- With this part the user sets by hand how hard a pump squeezes its tube.
- Heights are taken from the top of a brass M6 × 1 insert, 10 mm long, fixed upright in a plastic frame.
- Below: the part presses on a flat plastic pad, 17.5 mm under the datum at the middle setting. The pad tilts by a degree or so as it moves. About 1 mm of travel covers the whole range.
- Above: a compression spring stands on the insert, 6.2 mm inside and 7.8 mm outside. At the middle setting it must be held at 10 mm, where it pushes up with 13 N and keeps the setting.
- The pad pushes up with as much as 40 N.
- No tools should be needed, and the hand gives at most 40 N.
- It gets wiped with water and ethanol, at 0 to 40 °C.
- Make 2,000 a year.

The adjuster needs fine movement and a grip for two fingers. Apart from a slot it is round, so it is turned from bar; stainless steel stands the wiping.

- **Length:** 27.5 mm from tip to knob, which is the 17.5 mm down to the pad plus the 10 mm spring.
- **Tip:** a 3 mm flat. It keeps the contact near the screw's axis as the pad tilts, and loads the plastic with 40 / 7.1 = 5.7 MPa.
- **Thread:** M6, through the whole insert at every setting. A 4.6 mm relief under the knob lets the threading tool run out.
- **Knob:** 8 mm across, so it covers the spring, and 11 mm long for the fingers; it is knurled. Pad and spring load the thread with 53 N, so turning takes about 0.2 × 53 × 6 = 64 N mm, or 8 N from each of two fingers.
- **Slot:** 1 mm wide and 1.5 mm deep, for a screwdriver if the screw sticks.

The part in build123d (millimetres):

```python
"""Thumbscrew, knob up. Its tip is at z = 0, so at the middle setting the top of the insert is at z = 17.5."""

from build123d import *

HIGH = (Align.CENTER, Align.CENTER, Align.MAX)
CUT = Mode.SUBTRACT
THUMB_L = 27.5
KNOB_D = 8
KNOB_L = 11
KNOB_SLOT = (1, 1.5)


def turned(points):
    """A round piece from its outline of (diameter, z)."""
    with BuildPart() as piece:
        with BuildSketch(Plane.XZ):
            Polygon(*[(d / 2, z) for d, z in points], align=None)
        revolve(axis=Axis.Z)
    return piece.part


def thumb_outline():
    """M6 from the narrow tip to the relief under the knurled head."""
    top = THUMB_L + KNOB_L
    return [(0, 0), (3, 0), (6, 1.5), (6, THUMB_L - 2), (4.6, THUMB_L - 2), (4.6, THUMB_L),  # thread relief
            (KNOB_D - 0.4, THUMB_L), (KNOB_D, THUMB_L + 0.2), (KNOB_D, top - 0.8), (KNOB_D - 1.6, top), (0, top)]


with BuildPart() as screw:
    add(turned(thumb_outline()))
    with Locations((0, 0, THUMB_L + KNOB_L)):
        Box(2 * KNOB_D, *KNOB_SLOT, align=HIGH, mode=CUT)

result = screw.part
```
